- Job: a 105 kg cleaning robot backs onto the two forks of a hand trolley. This part leads one fork in under a chassis rail, and keeps the robot from sliding off sideways.
- Rail: steel box section 25 mm wide with a flat underside. It ends 320 mm behind the drive axle, the datum. Its middle lies 125 mm out from the robot's centre line.
- Fork: an upright plate 8 mm thick, centred under the rail. It enters from the rear and comes to rest with its tip 85 mm behind the datum. The tip reaches 14 mm below the rail.
- The operator may be 25 mm off line when he sets the trolley down.
- Load: about 300 N sideways when the trolley leans; 100 N on the lead-in when the fork strikes it.
- Wet floor below, detergent splashes.
- 400 a year, one under each rail.

The fork needs a fence on its outer side only, since the guide under the other rail holds the opposite way. A strip of 4 mm S235, laser-cut and folded once, does it; it is welded under the rail and coated with the chassis.

The straight part runs from 90 to 230 mm behind the axle and stands 3 mm clear of the fork. From there the strip flares outward by 20 degrees, until it is 29 mm clear of the fork at its end. That catches a fork 25 mm off line.

It is 18 mm high, so it covers the 14 mm tip. The 300 N act about 9 mm below the weld, which gives 300 × 9 / 373 = 7 MPa. The flare is the weaker place: 100 N at its end, 60 mm from the rail's support, give 6,000 / 48 = 125 MPa.

The part in OpenSCAD (millimetres):

```openscad
// Fork guide. x counts to the rear from the drive axle, y outward from the robot's centre line; z = 0 is at half the strip's height, 9 mm below the rail.

$fn = 96;

FORK_GUIDE = [[90, 134], [230, 134], [300, 160]];
FORK_GUIDE_H = 18;
CLEVIS_T = 4;
FOLD_R = 5;                                 // inside radius of the fold

function polar(radius, angle, centre = [0, 0]) =
    centre + radius * [cos(angle), sin(angle)];

function heading(a, b) = atan2(b[1] - a[1], b[0] - a[0]);

// The section of a sheet that is folded to the left, with the inside radius r, at the middle one of three points of its middle line.
module folded(points, t, r) {
    ways = [heading(points[0], points[1]), heading(points[1], points[2])];
    turn = ways[1] - ways[0];
    centre = polar((r + t / 2) / cos(turn / 2), ways[0] + 90 + turn / 2, points[1]);
    steps = ceil($fn * turn / 360);

    polygon([
        polar(t / 2, ways[0] - 90, points[0]),
        for (i = [0 : steps]) polar(r + t, ways[0] - 90 + turn * i / steps, centre),
        polar(t / 2, ways[1] - 90, points[2]),
        polar(t / 2, ways[1] + 90, points[2]),
        for (i = [steps : -1 : 0]) polar(r, ways[0] - 90 + turn * i / steps, centre),
        polar(t / 2, ways[0] + 90, points[0])
    ]);
}

linear_extrude(height = FORK_GUIDE_H, center = true)
    folded(FORK_GUIDE, CLEVIS_T, FOLD_R);
```
